Sensor cables come up inside two posts, out through the top plate of the sensor frame, and across to a hole nearer the middle. Between those points a 9 mm cable needs holding up, so that it neither chafes on the plate nor sags over the screws.

Everything is measured from the truck's centreline on the plate's upper face. The cable leaves the post at 283 mm and goes down again at 100 mm. It should cross 36 mm above the plate. The post's screw heads reach in to 241 mm. The cable passes through a bought rubber grommet that snaps into a 26 mm hole in an 8 mm wall; its flange is 32 mm across.

Fitters will grab this part when they climb up: allow 500 N at its top, along the cable. One for each side, 300 a year. The plate is 8 mm steel.

The grommet sets the hole at 26 mm and the plate at 7.94 mm, so what is left is the outline and how it stands.

I cut a tab by laser from S235 and weld it upright, with the hole's axis along the cable. The hole's centre is 36 mm up, as asked. The tab is 56 mm wide and 62 mm high, which leaves 15 mm of metal beside the hole and 13 mm above it, so the whole grommet flange lies on steel. The top is rounded at 27 mm, almost a half circle, because hands will hold it.

A 500 N pull at the top bends it across its thickness: 500 N × 62 mm = 31 N·m, or 53 MPa at the weld. That is well under the 235 MPa at which the steel yields. Nothing in this duty asks for a better grade.

CAD program (CadQuery, mm):

```python
"""Bridge eye.

x runs along the cable, z up from the plate's upper face. The origin is the middle of the tab's foot, which stands 205 from the truck's centreline.
"""

import cadquery as cq

T8 = 7.94
GROMMET_HOLE, BRIDGE_EYE_UP = 26, 36

eye = (
    cq.Workplane("YZ")
    .moveTo(-28, 0)
    .lineTo(28, 0)
    .lineTo(28, 62 - 27)
    .radiusArc((28 - 27, 62), -27)
    .lineTo(-28 + 27, 62)
    .radiusArc((-28, 62 - 27), -27)
    .close()
    .moveTo(0, BRIDGE_EYE_UP)
    .circle(GROMMET_HOLE / 2)
    .extrude(T8 / 2, both=True)
)

result = eye
```
